- Guides two drone batteries into their places by hand, and keeps them off a metal edge.
- Datum: the tray's top face; x right, y aft, from the aircraft's centre.
- Packs: 110 × 280 × 88 mm, corner radius 8, centred at x ±58, y -100 to 180. They reach from 43 mm below the tray's top to 45 mm above it.
- Tray: 4 mm thick, with a window x ±117.4, y -104.4 to 184.4, corner radius 10.9. M3 threads at (±40,-112) and (±40,192).
- Each pack's plug sticks out of its outer side at y = 108. It is 38 mm wide and 20 mm high, centred 17 mm up, and can sink 5 mm in a hard landing.
- Side knocks from the packs; outdoor heat and damp.
- 60 a year.

At 60 a year a frame this large is not worth a mould, so it is printed in PETG, standing as it is used.

Its lining goes down through the tray's window and covers the cut edge. It is 2.5 mm thick. Above the tray the wall is 2 mm thicker, so that it rests on the top face, and rises 15 mm. A 3 mm divider makes two bays of 113 mm, which gives each pack 1.5 mm of play on either side. The upper inside edges and the divider's top are bevelled, so that a pack finds its way in.

Four lugs with 3 mm floors take the M3 screws. They start 4 mm above the print bed, and so does the wall's 2 mm step all round, which rests on the tray; both need support.

At each plug the wall is cut down to 2 mm over the tray, 44 mm wide. The plug can then sink its full 5 mm with the pack before it meets the rim.

CAD program (FreeCAD, mm):

```python
"""Bay rim. Stands on the tray, lines the edge of its window, and leads each pack into a bay of its own."""

import FreeCAD as App
import Part
from FreeCAD import Vector

TRAY_Z, TRAY_T = 304, 4
PACK_W = 110
PACK_Y = (-100, 180)
PACK_CORNER = 8
PACK_PLAY, DIVIDER_T = 1.5, 3                # on each side of a pack
PACK_X = DIVIDER_T / 2 + PACK_PLAY + PACK_W / 2
BAY_RIM_H, BAY_WALL, BAY_LIP, BAY_LEAD_IN = 15, 2.5, 2, 2.5
BAY_LUG, BAY_LUG_X = (20, 12, 3), 40         # width, reach and floor of the rim's four lugs
PACK_PLUG = (44, 38, 20)
PACK_PLUG_Y, PACK_PLUG_Z, PACK_PLUG_DROP = 108, 325, 5   # the plug has room to sink with its pack


def mirrored(half):
    return half + [(-x, y) for x, y in half[::-1]]


def box_on(width, depth, height, x, y, z):
    """A box that stands centred on a point."""
    return Part.makeBox(width, depth, height, Vector(x - width / 2, y - depth / 2, z))


BAY_LUGS = [(s * BAY_LUG_X, y + t * (PACK_PLAY + BAY_WALL + BAY_LIP + BAY_LUG[1] / 2)) for s in (-1, 1) for y, t in zip(PACK_Y, (-1, 1))]


def bay(beyond, bottom, top):
    """The outline of both packs and their play, grown by so much, as a block from bottom to top."""
    grow = PACK_PLAY + beyond
    x = PACK_X + PACK_W / 2 + grow
    block = Part.makeBox(2 * x, PACK_Y[1] - PACK_Y[0] + 2 * grow, top - bottom, Vector(-x, PACK_Y[0] - grow, bottom))
    corners = [e for e in block.Edges if e.BoundBox.ZLength > (top - bottom) / 2]
    return block.makeFillet(PACK_CORNER + beyond, corners)


part = bay(BAY_WALL + BAY_LIP, 0, BAY_RIM_H).fuse(bay(BAY_WALL, -TRAY_T, 0))
part = part.cut(bay(0, -TRAY_T, BAY_RIM_H)).removeSplitter()
top_face = max(part.Faces, key=lambda f: f.CenterOfMass.z)
inner_wire = min(top_face.Wires, key=lambda w: w.Length)
part = part.makeChamfer(BAY_LEAD_IN, inner_wire.Edges)

divider = mirrored([(DIVIDER_T / 2, -TRAY_T), (DIVIDER_T / 2, BAY_RIM_H - BAY_LEAD_IN), (0.6, BAY_RIM_H)])
divider_y = PACK_Y[0] - PACK_PLAY - BAY_LEAD_IN
profile = Part.makePolygon([Vector(x, divider_y, z) for x, z in divider + divider[:1]])
part = part.fuse(Part.Face(profile).extrude(Vector(0, PACK_Y[1] - PACK_Y[0] + 2 * (PACK_PLAY + BAY_LEAD_IN), 0))).removeSplitter()

lugs = [box_on(BAY_LUG[0], BAY_LUG[1], BAY_RIM_H, x, y, 0) for x, y in BAY_LUGS]
part = part.fuse(lugs).removeSplitter()
pockets = [box_on(BAY_LUG[0] - 8, BAY_LUG[1], BAY_RIM_H, x, y, BAY_LUG[2]) for x, y in BAY_LUGS]
part = part.cut(pockets)

plug_z = PACK_PLUG_Z - PACK_PLUG[2] / 2 - PACK_PLUG_DROP - TRAY_Z - TRAY_T
part = part.cut([box_on(20, PACK_PLUG[1] + 6, BAY_RIM_H, s * (PACK_X + PACK_W / 2), PACK_PLUG_Y, plug_z) for s in (-1, 1)])   # for the plugs
part = part.cut([Part.makeCylinder(3.6 / 2, BAY_LUG[2], Vector(x, y, 0)) for x, y in BAY_LUGS])

result = part.removeSplitter()
Part.show(result)
```
